The top member of a rolling portal spans a test cage and holds down two lead screws while the rig presses on a table.

Requirements:
- Carriage plates at its ends, with inner faces 2,230 mm apart. Each has four M8 screws on a 45 mm square that enter 20 mm.
- Lead screws at 113.5 and 1,781.5 mm from the left end. Their bearing blocks, and the uprights' plates, bolt to the front and rear faces in rows 22.5 and 67.5 mm below the top.
- Motor, belt guard and control box bolt to the top and rear in rows at the same spacing. Their places along the beam are set at assembly.
- Worst load: 2,520 N up at the right screw with 480 N up at the left.
- A few millimetres of bending do no harm, because the force is set by air pressure.
- One per rig, 20 rigs a year.

Almost everything bolts on in rows along the beam, at places that are settled during assembly. A 90 mm square slotted 6063 profile has those rows on all four faces, so I need only saw it to 2,230 mm, tap its ends and anodise it.

The right end carries 2,040 N, 448 mm from the right screw, so the worst moment is 914 N m. On the outer walls alone, 146 cm⁴, that is 28 MPa. The beam rises about 2.4 mm at that screw, which the brief allows.

Each end has four M8 threads in the profile's cores, 24 mm deep, which leaves 4 mm beyond the carriage plates' screws. There are no cross holes, so nothing weakens the beam where it bends most.

The model, in build123d:

```python
"""Bridge, drawn on end: z runs along it from its left end, and y points to its top."""

from build123d import *

GRID = 45
SLOT = GRID / 2  # from an edge to the first slot
POST = 2 * GRID
SKIN, WEB, EDGE_R, CORE_BOSS = 4.5, 5, 3, 17
SLOT_SHAPE = [(5, 0), (5, 5), (10, 5), (10, 9), (5.5, 13.5)]  # half width and depth
SLOT_WALL = [(13.5, 1), (13.5, 10.5), (7.5, 16.5)]
END_THREAD = 24
LENGTH, DEPTH, HEIGHT = 2500, 1900, 2000
FOOT_H = 35
RIGHT = LENGTH / 2
LEFT = -RIGHT
SILL, LINTEL = FOOT_H + POST, HEIGHT - POST  # top of the bottom beams, underside of the top beams
CUT_BACK = (145, 260)  # of the front and the left sill, at their corner
SHORT_POST_L = 440
JOIST_X = (-870, -290, 290, 870)
DECK_T = 25
DECK = SILL + DECK_T
PLATE = 12  # under the foot of an upright
SILL_TIE_L = JOIST_X[0] - SLOT - LEFT - POST
COLUMN_TOP = 2040
MAST_L = 1140
STAND_L = 975
BRIDGE_Z = 1975  # underside
BLOCK_H = 30
RAIL_PLATE = 15
BRIDGE_L = LENGTH - 2 * (POST + BLOCK_H + RAIL_PLATE)
UPRIGHT_X = (-979, 644)  # inner faces, which pass a table of 1500; both run on up to the bridge
UPRIGHT_Z = DECK + 3 + PLATE
BEAM_INSET = BLOCK_H + RAIL_PLATE
BEAM_X = (UPRIGHT_X[0] + BEAM_INSET, UPRIGHT_X[1] - BEAM_INSET)
PRESS_BAR_L = 220
X, Y, Z = Vector(1, 0, 0), Vector(0, 1, 0), Vector(0, 0, 1)
DOWN = (Align.CENTER, Align.CENTER, Align.MAX)


def face(origin, normal=Z, x=None):
    """A work plane."""
    normal = Vector(normal)
    return Plane(origin, x or (Y if abs(normal.X) > 0.9 else X), normal)


def cores(nx, ny):
    return [((i - (nx - 1) / 2) * GRID, (j - (ny - 1) / 2) * GRID) for i in range(nx) for j in range(ny)]


def mirrored(half):
    return half + [(-u, v) for u, v in reversed(half)]


def drill(plane, spots, d, depth):
    with Locations(plane), Locations(*spots):
        Cylinder(d / 2, depth, align=DOWN, mode=Mode.SUBTRACT)


def profile_section(nx, ny):
    slots = [Location((u, -ny * SLOT)) for u, _ in cores(nx, 1)] + [Location((nx * SLOT, v), 90) for _, v in cores(1, ny)]
    slots += [Rot(Z=180) * slot for slot in slots]
    with BuildSketch() as section:
        RectangleRounded(nx * GRID, ny * GRID, EDGE_R)
        Rectangle(nx * GRID - 2 * SKIN, ny * GRID - 2 * SKIN, mode=Mode.SUBTRACT)
        Rectangle((nx - 1) * GRID + WEB, (ny - 1) * GRID + WEB)
        if nx > 1:
            with GridLocations(0, GRID, 1, ny - 1):
                Rectangle(GRID - WEB, GRID - WEB, mode=Mode.SUBTRACT)
        with Locations(*slots):
            Polygon(*mirrored(SLOT_WALL), align=None)
        with Locations(*cores(nx, ny)):
            Rectangle(CORE_BOSS, CORE_BOSS)
            Circle(3.4, mode=Mode.SUBTRACT)
        with Locations(*slots):
            Polygon(*mirrored(SLOT_SHAPE), align=None, mode=Mode.SUBTRACT)
    return section.sketch


def tap_ends(length, spots, ends=(0, 1)):
    for end in ends:
        drill(face((0, 0, end * length), Z if end else -Z), spots, 8, END_THREAD)


PROFILES = {
    "Long beam": (2, 2, LENGTH),
    "Rear sill": (2, 2, LENGTH),
    "Side beam": (2, 2, DEPTH - 2 * POST),
    "Front sill": (2, 2, LENGTH - CUT_BACK[0]),
    "Left sill": (2, 2, DEPTH - POST - CUT_BACK[1]),
    "Sill tie": (2, 2, SILL_TIE_L),
    "Post": (2, 2, LINTEL - SILL),
    "Service post": (2, 2, SHORT_POST_L),
    "Joist": (1, 2, DEPTH - 2 * POST),
    "Column": (2, 2, COLUMN_TOP - FOOT_H),
    "Stand post": (2, 2, STAND_L),
    "Bridge": (2, 2, BRIDGE_L),
    "Upright": (1, 2, BRIDGE_Z - UPRIGHT_Z),
    "Crossbeam": (2, 3, BEAM_X[1] - BEAM_X[0]),
    "Mast": (1, 1, MAST_L),
    "Press bar": (1, 1, PRESS_BAR_L),
}


def profile(name, tapped=()):
    nx, ny, length = PROFILES[name]
    extrude(profile_section(nx, ny), length)
    tap_ends(length, [(u, v) for u, v in cores(nx, ny) if v or ny < 3], tapped)


with BuildPart() as bridge:
    profile("Bridge", tapped=(0, 1))

result = bridge.part
```
